A hand knob must move a spring's seat along the neck of a hip unit. Z = 0 is the inner face of a thrust washer, positive toward the knob. The washer is 1.6 mm thick with a 6.4 mm bore; behind it is a 3 mm wall with a 6.4 mm hole. The knob's 5.92 mm bore presses on from Z = 5.2 to 10.5 mm and is held by an M3 screw. The seat is a 10 mm long M8 × 1.25 nut that can't turn, relieved to 9 mm bore over its outer 2 mm; its outer end must travel from −2 to −9 mm and stop at both ends. A washer of 12 mm, 6.4 mm bore and 1.6 mm thickness is to stop its inner end. All beyond −6 mm can lie inside a spring of 13 mm bore. The spring pushes with up to 210 N, a hard turn of 1.5 N·m makes 980 N at a stop, and rain gets in. The yearly need is 40,000.

At 40,000 a year I cold-head this from C10C wire, then roll the thread and the knurl and zinc-plate it; turning would cut most of a 12 mm bar to chips.

A 12 × 2 mm collar bears on the thrust washer, and its other face stops the nut at −2 mm. The nut's 10 mm plus 7 mm of travel put the thread's end at −19 mm. There a 6.3 mm tenon passes through the stop washer and is riveted to a head 8.6 mm across and 1.5 mm thick. A hard turn shears that head over π × 6.3 × 1.5 = 29.7 mm², or 33 MPa. Both stops are on the screw, so that force never reaches the housing.

Next to the collar the shank is 7.2 mm for one pitch, where the rolled thread runs out; the nut's relief goes over it. The 6 mm stem is 10.5 mm long and tapped M3 in its end for the knob's screw. Left plain it would miss the hard turn: pressed 0.08 mm into a nylon knob it would be gripped at about 9 MPa, which at a friction of 0.2 holds 0.2 × 9 × π × 6 × 5.3 × 3 = 540 N·mm, about a third of 1.5 N·m, and the M3 screw could work loose one way. So the stem's last 5 mm carry a rolled straight knurl of 30 teeth, 6.25 mm over the crests, which still passes the 6.4 mm holes. The teeth bite 0.165 mm into the knob's bore over 4.5 mm of length. A hard turn is 500 N at their 3 mm radius, on 30 × 0.165 × 4.5 = 22.3 mm² of nylon: 22 MPa, where damp nylon yields at about 40 MPa.

The part in CadQuery (millimetres):

```python
"""Adjusting screw. The seat stops on the collar and on the riveted washer, so that the thrust of a hard turn stays in the screw."""

import math
import cadquery as cq

BULKHEAD_X = 82.6
CAM_R = 13.5
ROLLER_D = 13
SPRING_FOOT = 9
SPRING_FREE = 47.5
SPIGOT_L = 6
PRELOAD_RANGE = (1.5, 8.5)  # the spring's least squeeze with the seat at its outer (weak) and inner (strong) stop
ADJUSTER_D, ADJUSTER_PITCH, ADJUSTER_BLANK_D = 8, 1.25, 7.2  # M8, self-locking
STOP_WASHER_T = 1.6
TENON_D, RIVET_D, RIVET_H = 6.3, 8.6, 1.5  # the tip is riveted over that washer: 1.5 N m on the knob puts 980 N on it, 33 MPa of shear
THRUST_PLATE_T = 1.6
THRUST_D = 12
THRUST_T = 2
STEM_D = 6
STEM_L = 10.5
STEM_TAP_L = 9
KNURL_D, KNURL_L, KNURL_TEETH, KNURL_DEPTH = 6.25, 5, 30, 0.28  # straight, at the stem's end: it bites into the knob's 5.92 mm bore and passes the 6.4 mm holes
ROLLER_X = CAM_R + ROLLER_D / 2
SEAT_STOPS = [ROLLER_X + SPRING_FOOT + SPRING_FREE - preload for preload in reversed(PRELOAD_RANGE)]  # strong, weak
THRUST_X = BULKHEAD_X - THRUST_PLATE_T
THREAD_END = SEAT_STOPS[0] - SPIGOT_L - THRUST_X  # on the adjusting screw: the shoulder that the stop washer lies on


def turned(*profile):
    """A solid of revolution about Z through the points (radius, z)."""
    return cq.Workplane("XZ").polyline(profile).close().revolve(360, (0, 0, 0), (0, 1, 0))


def drilled(d, depth, point=118):
    """A blind hole along -Z, with the drill's point."""
    return turned((0, 0), (d / 2, 0), (d / 2, -depth), (0, -depth - d / 2 / math.tan(math.radians(point / 2))))


def adjuster_blank(tail):
    """Z is 0 at the collar's thrust face. The tenon stands that far out of the stop washer."""
    tip = THREAD_END - STOP_WASHER_T - tail
    blank = turned(
        (0, tip), (TENON_D / 2, tip), (TENON_D / 2, THREAD_END), (ADJUSTER_D / 2, THREAD_END), (ADJUSTER_D / 2, -THRUST_T - ADJUSTER_PITCH),
        (ADJUSTER_BLANK_D / 2, -THRUST_T - ADJUSTER_PITCH), (ADJUSTER_BLANK_D / 2, -THRUST_T), (THRUST_D / 2, -THRUST_T), (THRUST_D / 2, 0),
        (STEM_D / 2, 0), (STEM_D / 2, STEM_L - KNURL_L), (KNURL_D / 2, STEM_L - KNURL_L),
        (KNURL_D / 2, STEM_L - 0.4), (KNURL_D / 2 - 0.4, STEM_L), (0, STEM_L),
    )
    reach = KNURL_DEPTH + 0.03  # of the knurl's 90 degree grooves, from their roots to just past the crests
    groove = cq.Workplane("XY").polyline([(0, 0), (reach, -reach), (reach, reach)]).close().extrude(KNURL_L)
    grooves = (
        cq.Workplane("XY", origin=(0, 0, STEM_L - KNURL_L))
        .polarArray(KNURL_D / 2 - KNURL_DEPTH, 0, 360, KNURL_TEETH)
        .eachpoint(groove.val(), useLocalCoordinates=True)
    )
    return (
        blank.cut(grooves)
        .faces(">Z").workplane(origin=(0, 0, STEM_L))
        .hole(3, STEM_TAP_L)  # M3
        .cut(drilled(2.5, STEM_TAP_L + 1.5).translate((0, 0, STEM_L)))
    )


rivet = cq.Workplane("XY", origin=(0, 0, THREAD_END - STOP_WASHER_T)).circle(RIVET_D / 2).extrude(-RIVET_H)

result = adjuster_blank(0).union(rivet)
```
